- Needed: 2,000,000 a year, one on each disposable syringe filter.
- The ring is what the user grips and recognises: red, smooth, visible from above. It also backs up the joint between the housing's two halves and stops them turning on each other.
- Neighbour: a finished, sealed PP capsule that cannot be opened. Measured from its membrane's seat (z = 0), the rim is 30 across, from z = -1.3 to 2.8, with corners rounded 0.4.
- The capsule's top is flat from 26.2 diameter outward. Underneath, a face at z = -2.2 is flat from 26.2 to 27.0, where it steps up to the rim; the step's root is rounded 0.4.
- The capsule's inlet half, on top, meets its outlet half at z = 1.5 on the rim's side. The side drafts in by 0.05: on the inlet half from z = 1.5 up, on the outlet half from z = 0.4 both up to the seam and down.
- Loads: 120 N mm of twist by finger and thumb. If the capsule's own joint cracks, 6 bar over the full 30 mm pushes the halves apart with 424 N.
- Room: 40 across at most. Mass: 2 g at most.
- Stays dry in normal use; 4 to 100 °C.

A closed ring that reaches over both faces of a 30 mm rim has no way on, so it is moulded in place, with the capsule as an insert. Red PP fuses to the capsule's PP, which gives a second seal and locks the halves against turning.

The section is a C. Its lips are 0.9 thick and reach in to 27.0, and the lower one ends flush with the capsule's face at z = -2.2. The flat strips between 26.2 and 27.0 are left bare for the mould to shut on. With the joint cracked, 424 N at the middle of a lip, 0.75 from its root, bends it to 6 × 424 × 0.75 / (2π × 15 × 0.9²) = 25 MPa, against a yield of about 30 at room temperature; at the lip's edge it would be 50, so the fusion has to help. At 100 °C PP yields at about 10, and the lip alone fails even with the load at its middle. The fusion must then carry most of it: on the inlet half's side, 0.9 high from the seam to the rounded corner, that is up to 424 / (2π × 15 × 0.9) = 5 MPa in shear, against about 6 for sound PP. This leaves little to spare, so capsules with a cut joint must be burst at 100 °C before the filter is rated for 6 bar there.

Outside diameter is 35. The twist then takes only 120 / 35 = 3.4 N at each finger, and the ring weighs about 1.5 g; at 40 it would weigh about 3. The side is hollowed by 0.1, shallow enough to strip from the steel.

The model, in FreeCAD:

```python
"""Rim ring."""

import math

import FreeCAD as App
import Part
from FreeCAD import Vector

DISC_R = 15
TOP, BOTTOM = 2.8, -1.3
RIM_DRAFT, RIM_R, OUTLET_SEAM = 0.05, 0.4, 0.4
SOCKET_TOP = 1.5
RING_R, FLAT_R, OPENING_R = 17.5, 16.6, 13.5
LIP, LIP_DRAFT, LIP_R = 0.9, 0.03, 0.5
BEVEL_R, BEVEL_H, HEEL_R = 17.4, 1.1, 0.9
WAIST = 0.1  # the side is a little hollow
RING_TOP, RING_BOTTOM = TOP + LIP, BOTTOM - LIP
RING_SEAM = RING_BOTTOM + HEEL_R
UPPER_RIM, LOWER_RIM = Vector(DISC_R - RIM_DRAFT, 0, TOP), Vector(DISC_R - RIM_DRAFT, 0, BOTTOM)
STEP_ROOT, STEP_EDGE = Vector(OPENING_R + LIP_DRAFT, 0, BOTTOM), Vector(OPENING_R, 0, RING_BOTTOM)  # the capsule's face at z = -2.2 is flush with the lower lip
INLET_EDGE, SOCKET_EDGE, OUTLET_EDGE = Vector(DISC_R, 0, SOCKET_TOP), Vector(DISC_R - RIM_DRAFT, 0, SOCKET_TOP), Vector(DISC_R, 0, OUTLET_SEAM)


def rounded(before, corner, after, radius):
    """Start, middle and end of the arc that rounds a corner."""
    a = (before - corner).normalize()
    b = (after - corner).normalize()
    inward = (a + b).normalize()
    half = a.getAngle(b) / 2
    reach = radius / math.tan(half)
    middle = corner + inward * (radius / math.sin(half) - radius)
    return corner + a * reach, middle, corner + b * reach


lip = Vector(OPENING_R + LIP_DRAFT, 0, RING_TOP)
bevel, seam, heel = Vector(BEVEL_R, 0, RING_TOP - BEVEL_H), Vector(RING_R, 0, RING_SEAM), Vector(RING_R - HEEL_R, 0, RING_BOTTOM)
flat = Vector(FLAT_R, 0, RING_TOP)
opening = Vector(OPENING_R, 0, TOP)

lip_arc = rounded(flat, lip, opening, LIP_R)
upper_arc = rounded(opening, UPPER_RIM, INLET_EDGE, RIM_R)
lower_arc = rounded(OUTLET_EDGE, LOWER_RIM, STEP_ROOT, RIM_R)
step_arc = rounded(LOWER_RIM, STEP_ROOT, STEP_EDGE, RIM_R)

heel_mid = Vector(RING_R - HEEL_R, 0, RING_SEAM) + Vector(1, 0, -1).normalize() * HEEL_R
side = (bevel - seam).normalize()
waist_mid = (seam + bevel) * 0.5 + Vector(-side.z, 0, side.x) * WAIST

section = Part.Wire([
    Part.makePolygon([bevel, flat, lip_arc[0]]),
    Part.Arc(*lip_arc).toShape(),
    Part.makePolygon([lip_arc[2], opening, upper_arc[0]]),
    Part.Arc(*upper_arc).toShape(),
    Part.makePolygon([upper_arc[2], INLET_EDGE, SOCKET_EDGE, OUTLET_EDGE, lower_arc[0]]),
    Part.Arc(*lower_arc).toShape(),
    Part.makePolygon([lower_arc[2], step_arc[0]]),
    Part.Arc(*step_arc).toShape(),
    Part.makePolygon([step_arc[2], STEP_EDGE, heel]),  # lower lip
    Part.Arc(heel, heel_mid, seam).toShape(),
    Part.Arc(seam, waist_mid, bevel).toShape(),
])
ring = Part.Face(section).revolve(Vector(0, 0, 0), Vector(0, 0, 1), 360)

result = ring
Part.show(result)
```
